- Holds a video antenna's SMA socket and two receiver aerial tubes at a quadcopter's tail; must yield in a crash.
- Datum: centreline, y aft, heights from the top plate's underside, which lies on the mount.
- Two 5 mm posts at x = ±11, y = 77.5, each with a flange 6.5 mm down.
- Socket axis: through (0, 93.5, -4.9), pointing aft, 31° above level. Thread 6.35 mm; flange behind the wall, 16 x 5.7 x 1.6 mm, two M2 threads 12.2 mm apart. M2 x 5 screws come from outside.
- Tightening the antenna mustn't turn the socket.
- Tubes, 3 mm outside: through (±12.3, 85.2, 0), 49° above level, splayed 49° from straight aft. A 1.1 mm wire enters each from below.
- Two 4 mm battery leads rise along the centreline, ahead of the socket.
- Outdoors, 20,000 a year.

The antenna sticks out at the tail and will be hit, so its holder should bend and return. TPU does that, and at 20,000 a year a mould pays.

Holes of 4.7 mm grip the 5 mm posts. The body is 6.5 mm deep there, to fill the space between flange and plate, and 10.5 mm at the tail, where the socket needs height. A central notch lets the battery leads rise.

The tail face is cut square to the socket's axis, with a 3 mm wall. That leaves 2 mm of each M2 x 5 screw for the flange's 1.6 mm thread. The flange sits in a pocket that supports its ends and one long edge, so tightening torque goes into the body as well as the screws.

Each tube pushes 6 mm into a 2.7 mm socket and stops on a shoulder; a 2 mm way carries on for its wire.

These slanted holes don't follow the mould's opening. Three loose cores form them and are drawn out after ejection, which costs some handling but needs no slides.

The model, in build123d:

```python
"""Antenna mount. The top plate's underside, the brief's zero for heights, is at z = 33 (TOP_Z) here."""

import math
from build123d import *

SKID_H = 4.5
GUARD_FLOOR = 1.5
SOFT_PLAY = 0.1
DRAFT = 1
SOFT_PRESS = 0.3
LONG_POST = 27
POST_D = 5
ARM_Z = SKID_H + GUARD_FLOOR
TOP_Z = ARM_Z + LONG_POST
TAIL_POST_X = 11
TAIL_POST_Y = 77.5
M2_HOLE = 2.2
LEAD_IN = 0.3
SLEEVE_BORE = POST_D - SOFT_PRESS
MOUNT_H, MOUNT_TAIL_H = 6.5, 10.5
SMA_AT = (0, 93.5, TOP_Z - 4.9)
SMA_TILT = 31
SMA_WALL = 3
SMA_D = 6.35
SMA_FLANGE, SMA_SCREW_PITCH = (16, 5.7, 1.6), 12.2  # the standard two-hole SMA flange
TUBE_AT, TUBE_RISE, TUBE_SPLAY, TUBE_DEEP = (12.3, 85.2, TOP_Z), 49, 49, 6
AERIAL_D = 3
SMA_HOLE, TUBE_SOCKET, WIRE_WAY, WIRE_WAY_D = SMA_D + 0.15, AERIAL_D - SOFT_PRESS, 5, 2
LEAD_D = 4


def rounded(corners):
    """A face from corners (x, y) or (x, y, radius)."""
    points, edges, ends = [Vector(c[0], c[1]) for c in corners], [], []
    for k, (corner, p) in enumerate(zip(corners, points)):
        a, b = (points[k - 1] - p).normalized(), (points[(k + 1) % len(points)] - p).normalized()
        half, r = math.radians(a.get_angle(b)) / 2, corner[2] if len(corner) > 2 else 0
        if r and half < math.radians(89.9):
            ends.append((p + a * r / math.tan(half), p + (a + b).normalized() * (r / math.sin(half) - r), p + b * r / math.tan(half)))
        else:
            ends.append((p,))
    for k, here in enumerate(ends):
        if len(here) == 3:
            edges.append(Edge.make_three_point_arc(*here))
        if (ends[(k + 1) % len(ends)][0] - here[-1]).length > 1e-6:
            edges.append(Edge.make_line(here[-1], ends[(k + 1) % len(ends)][0]))
    face = Face(Wire(edges))
    return face if face.normal_at().Z > 0 else -face


def both_sides(half):
    """The corners of an outline that is symmetric about x = 0, from those of its left half."""
    return [*half, *((-c[0], *c[1:]) for c in reversed(half) if c[0])]


def pair(x, y):
    return [(-x, y), (x, y)]


def turned(profile):
    """A half section (radius, z), ready to be revolved about z."""
    return Plane.XZ * rounded(profile)


TAIL_POSTS = pair(TAIL_POST_X, TAIL_POST_Y)


def grown(corners, by):
    """The corners of an anticlockwise outline, moved outward."""
    points, moved = [Vector(c[0], c[1]) for c in corners], []
    for k, (corner, p) in enumerate(zip(corners, points)):
        a, b = (p - points[k - 1]).normalized(), (points[(k + 1) % len(points)] - p).normalized()
        q = p + Vector(a.Y + b.Y, -a.X - b.X) * (by / (1 + a.dot(b)))
        moved.append((q.X, q.Y, corner[2] + math.copysign(1, a.cross(b).Z) * by if len(corner) > 2 else 0))
    return moved


def drafted(corners, z, height, draft=DRAFT, by=0):
    """Two sections for a loft: the outline at z, and the narrower one that the draft leaves above or below it."""
    return [Pos(0, 0, z) * rounded(grown(corners, by)), Pos(0, 0, z + height) * rounded(grown(corners, by - abs(height) * math.tan(math.radians(draft))))]


SMA_PLANE = Plane(SMA_AT, x_dir=(1, 0, 0), z_dir=(0, math.cos(math.radians(SMA_TILT)), math.sin(math.radians(SMA_TILT))))


def tube_plane(side):
    rise, splay = math.radians(TUBE_RISE), math.radians(TUBE_SPLAY)
    return Plane((side * TUBE_AT[0], *TUBE_AT[1:]), z_dir=(side * math.cos(rise) * math.sin(splay), math.cos(rise) * math.cos(splay), math.sin(rise)))


SMA_SCREWS = pair(SMA_SCREW_PITCH / 2, 0)


def mount_underside():
    """All that lies under the antenna mount, with the notch that guides the battery leads and the pocket that keys the SMA socket's flange."""
    low, step, inside, (w, h, _) = TOP_Z - MOUNT_TAIL_H, TOP_Z - MOUNT_H, SMA_PLANE.offset(-SMA_WALL), SMA_FLANGE
    with BuildPart() as under:
        loft(drafted(both_sides([(LEAD_D + 0.5, 60), (LEAD_D + 0.5, 100)]), low - 1, MOUNT_TAIL_H + 1, 3 * DRAFT), ruled=True)
        split(bisect_by=inside, keep=Keep.BOTTOM)
        extrude(inside * rounded(both_sides([(w / 2, -h / 2 - SOFT_PLAY, 1.5), (w / 2 + 0.3, 9)])), -12)
        extrude(Plane.YZ * rounded([(50, 0), (120, 0), (120, low), (89, low), (84, step), (50, step)]), 40, both=True)
    return under.part


def mount_blank():
    outline, under = [(15.6, 72.6, 4.4), (17.8, 85.5, 4), (7.5, 97, 2)], mount_underside()
    with BuildPart() as mount:
        loft(drafted(both_sides(outline), TOP_Z - MOUNT_TAIL_H, MOUNT_TAIL_H), ruled=True)
        split(bisect_by=SMA_PLANE, keep=Keep.BOTTOM)
        add(under, mode=Mode.SUBTRACT)
        with Locations(TAIL_POSTS):
            Hole(SLEEVE_BORE / 2)
    return mount.part


def tube_socket(reach):
    """Half section of an aerial tube's socket: the way for its wire, the shoulder, the grip, and the lead-in, which runs out to reach."""
    way, grip, mouth = WIRE_WAY_D / 2, TUBE_SOCKET / 2, TUBE_SOCKET / 2 + LEAD_IN
    return [(0, -TUBE_DEEP - WIRE_WAY), (way, -TUBE_DEEP - WIRE_WAY), (way, -TUBE_DEEP), (grip, -TUBE_DEEP), (grip, -1.6), (mouth, -0.9), (mouth, reach), (0, reach)]


blank = mount_blank()
with BuildPart() as mount:
    add(blank)
    with Locations(SMA_PLANE):
        Cylinder(SMA_HOLE / 2, 2 * SMA_WALL, mode=Mode.SUBTRACT)
        with Locations(SMA_SCREWS):
            Cylinder(M2_HOLE / 2, 2 * SMA_WALL, mode=Mode.SUBTRACT)
    for plane in (tube_plane(-1), tube_plane(1)):
        revolve(plane * turned(tube_socket(TUBE_DEEP)), Axis(plane.origin, plane.z_dir), mode=Mode.SUBTRACT)

result = mount.part
```
